This compound gear must turn over an obstacle: a fixed tower, 7 mm in diameter, reaches 2.7 mm above the gear's underside, and a 3.4 mm boss on it reaches 4.7 and carries the 1.5 mm steel pin on which the gear runs, up to a roof seat at 9.9. A nylon pinion (10 teeth, module 0.3, shift +0.35) drives it at heights up to 1.9 and must turn it five times slower; it drives a glass-filled nylon wheel (35 teeth, module 0.4, shift -0.3) at heights 6.7 to 9.8 with 29 N. Both lie on one axis 9.0 mm away, where a pinion of 3.64 mm tip radius also turns between heights 2.0 and 6.7, and a wheel of 7.89 mm tip radius turns 0.3 below the gear's underside; the yearly need is 200,000.

The tower rules out a solid hub, so the middle is a hollow bell. It is 9.6 across with a 1.0 wall, clears the tower by about 0.3 all round and the neighbouring pinion by 0.56. Its ceiling, at height 4.8, runs on the boss; with 0.1 there and 0.1 under the roof seat, the gear has 0.2 of float.

At the foot is a 50-tooth wheel, 1.7 thick. On the bell stands a 10-tooth pinion from 5.8 to 9.8, which covers the driven wheel's whole 3.1 face. A positive shift of 0.3 modules strengthens its roots.

Acetal suits both nylon neighbours and hardly swells. The bore is 1.53 and guides the gear over 4.7 mm, from its flared mouth in the bell's ceiling to the top. A round dish 0.5 deep under the wheel takes the gate, so that its stub stays clear of the wheel that turns 0.3 below. One mould half forms both tooth rows and the bore.

CAD program (build123d, mm):

```python
"""Second gear."""

from math import acos, cos, pi, radians, sin, tan
from build123d import *

LEAD_IN, INSIDE_R = 0.3, 0.3
DEDENDUM = 1.2
# Each mesh: module, pinion teeth, wheel teeth, then in modules the profile shift (plus on the pinion, minus on the wheel), thinning of the pinion's teeth, backlash, dedendum
# The stresses are those at the roots of pinion / wheel in a stall at 6 V
MESH_2 = (0.3, 10, 50, 0.35, 0.05, 0.15, DEDENDUM)  # 32 / 41 MPa
MESH_3 = (0.4, 10, 35, 0.3, 0.0, 0.1, DEDENDUM)  # 40 / 58 MPa
PRESSURE_ANGLE = 20
ROOT_ROUND = 0.36  # in modules; the round root meets the flank so high up
END_FLOAT = 0.1  # at each thrust face
GEAR_BORE = 1.53
GEAR_1_Z = 22.9
GEAR_1_H = 3.2
GEAR_2_Z, GEAR_2_FACE, GEAR_2_DISH_D = 24.2, 1.7, 12.0
BELL_D, BELL_H, BELL_WALL = 9.6, 5.8, 1.0
GEAR_3_PINION_FACE = 4.7
GEAR_3_FACE = 3.1
GATE_WELL_DEPTH = 0.5
GEAR_3_Z = GEAR_1_Z + GEAR_1_H + END_FLOAT
GEARS_TOP = GEAR_3_Z + GEAR_3_PINION_FACE + GEAR_3_FACE
ON_BASE = (Align.CENTER, Align.CENTER, Align.MIN)


def level(z):
    return Plane.XY.offset(z)


def edges_at(piece, z):
    """The edges that lie level at height z."""
    return piece.edges().filter_by(Plane.XY).filter_by_position(Axis.Z, z - 0.01, z + 0.01)


def teeth(module, count, shift, thinning, dedendum):
    """Involute spur teeth with round roots, the first on +x."""
    alpha = radians(PRESSURE_ANGLE)
    pitch = module * count / 2
    base, root, tip = pitch * cos(alpha), pitch + module * (shift - dedendum), pitch + module * (shift + 1)

    def half_angle(r):
        roll = acos(min(base / r, 1))
        return (pi / 2 + 2 * shift * tan(alpha) - thinning) / count + (tan(alpha) - alpha) - (tan(roll) - roll)

    def polar(r, angle):
        return r * cos(angle), r * sin(angle)

    foot = root + module * ROOT_ROUND
    radii, step = [foot + (tip - foot) * k / 6 for k in range(7)], 2 * pi / count
    with BuildSketch() as shape:
        with BuildLine():
            for angle in (k * step for k in range(count)):
                rising = [polar(r, angle - half_angle(r)) for r in radii]
                falling = [polar(r, angle + half_angle(r)) for r in reversed(radii)]
                Spline(rising)
                ThreePointArc(rising[-1], polar(tip, angle), falling[0])
                Spline(falling)
                ThreePointArc(falling[-1], polar(root, angle + step / 2), polar(foot, angle + step - half_angle(foot)))
        make_face()
    return shape.sketch


def pinion_teeth(mesh):
    return teeth(mesh[0], mesh[1], mesh[3], mesh[4], mesh[6])


def wheel_teeth(mesh):
    return teeth(mesh[0], mesh[2], -mesh[3], mesh[5] - mesh[4], mesh[6])


height, ceiling = GEARS_TOP - GEAR_2_Z, BELL_H - BELL_WALL
with BuildPart() as gear:
    extrude(wheel_teeth(MESH_2), GEAR_2_FACE)
    # The dish in the underside takes the gate
    Cylinder(GEAR_2_DISH_D / 2, GATE_WELL_DEPTH, align=ON_BASE, mode=Mode.SUBTRACT)
    fillet(edges_at(gear, GATE_WELL_DEPTH), INSIDE_R)
    # The bell covers the fixed tower and lifts the pinion to the driven wheel
    with BuildSketch(level(GEAR_2_FACE)):
        Circle(BELL_D / 2)
    extrude(amount=BELL_H - GEAR_2_FACE, taper=1)
    fillet(gear.faces().sort_by(Axis.Z)[-1].edges(), 0.8)
    with BuildSketch():
        Circle(BELL_D / 2 - BELL_WALL)
    extrude(amount=ceiling, taper=1, mode=Mode.SUBTRACT)
    fillet(edges_at(gear, ceiling), INSIDE_R)
    extrude(level(BELL_H) * pinion_teeth(MESH_3), height - BELL_H)
    Cylinder(GEAR_BORE / 2, height, align=ON_BASE, mode=Mode.SUBTRACT)
    with Locations((0, 0, ceiling)):
        Cone(GEAR_BORE / 2 + LEAD_IN, GEAR_BORE / 2, LEAD_IN, align=ON_BASE, mode=Mode.SUBTRACT)

result = gear.part
```
